Under each toe of a rolling toy robot a free roller carries the front of the foot. The driven wheel is 46 mm behind it, so the roller is dragged sideways whenever the robot turns, and it must slide easily then.

Datum: middle of the roller on its axis.
- Axle: steel, 3 mm diameter, 46 mm long, knurled over its middle 20 mm. It turns in the boot, so the roller must be fast on it.
- Axis height: 7 mm above the floor; the sole is 2 mm above the floor.
- Boot bosses face the roller at 15.4 mm on each side. The slot in the sole, through which it reaches the floor, ends at 15.3 mm on each side.
- Load: about 1 N standing, 1.9 N when braking throws all the weight forward.
- Speed: up to 0.22 m/s on hard floors.
- Dark colour, since it shows under the toe.
- Yearly need: 400,000.

The axis height fixes the diameter at 14 mm. I make the roller 30 mm wide, which leaves 0.3 mm to each end of the sole's slot and 0.4 mm to each boss. It spans about half of the foot, which is 58 mm wide there, so the 2 mm gap under the sole still shows on either side of it.

It has to skid sideways, so it gets no tyre. Hard, smooth black ABS slides where rubber would hold the foot back. The surface falls from 14 mm in the middle to 13.7 mm near the ends. It therefore touches near its middle, the ends do not dig in, and the mould can part at the crown with draft both ways.

A solid roller would sink and warp. This one has a rim 1.2 to 1.5 mm thick, a 1.6 mm web in the middle and a hub 5.8 mm across and 12 mm long. The 2.97 mm bore is pressed on the knurl, which is longer than the hub, so the fit along the axle is set by a fixture. At 1.9 N strength is no concern.

CAD program (FreeCAD, mm):

```python
"""Idler."""

import FreeCAD as App
import Part
from FreeCAD import Vector

PIN_GRIP = 0.03
IDLER_D = 14
IDLER_W = 30
AXLE_D = 3
AXLE_HUB_D = 5.8

r, w, hole, hub = IDLER_D / 2, IDLER_W / 2, (AXLE_D - PIN_GRIP) / 2, AXLE_HUB_D / 2
points = [(hole, 0), (r, 0), (r - 0.15, w - 0.5), (r - 0.65, w), (r - 1.3, w), (r - 1.5, 0.8), (hub, 0.8), (hub - 0.1, 6), (hole + 0.3, 6), (hole, 5.7)]
profile = Part.Face(Part.makePolygon([Vector(x, 0, z) for x, z in points + points[:1]]))
half = profile.revolve(Vector(0, 0, 0), Vector(0, 0, 1), 360)
roller = half.fuse(half.mirror(Vector(0, 0, 0), Vector(0, 0, 1)))

result = roller
Part.show(result)
```
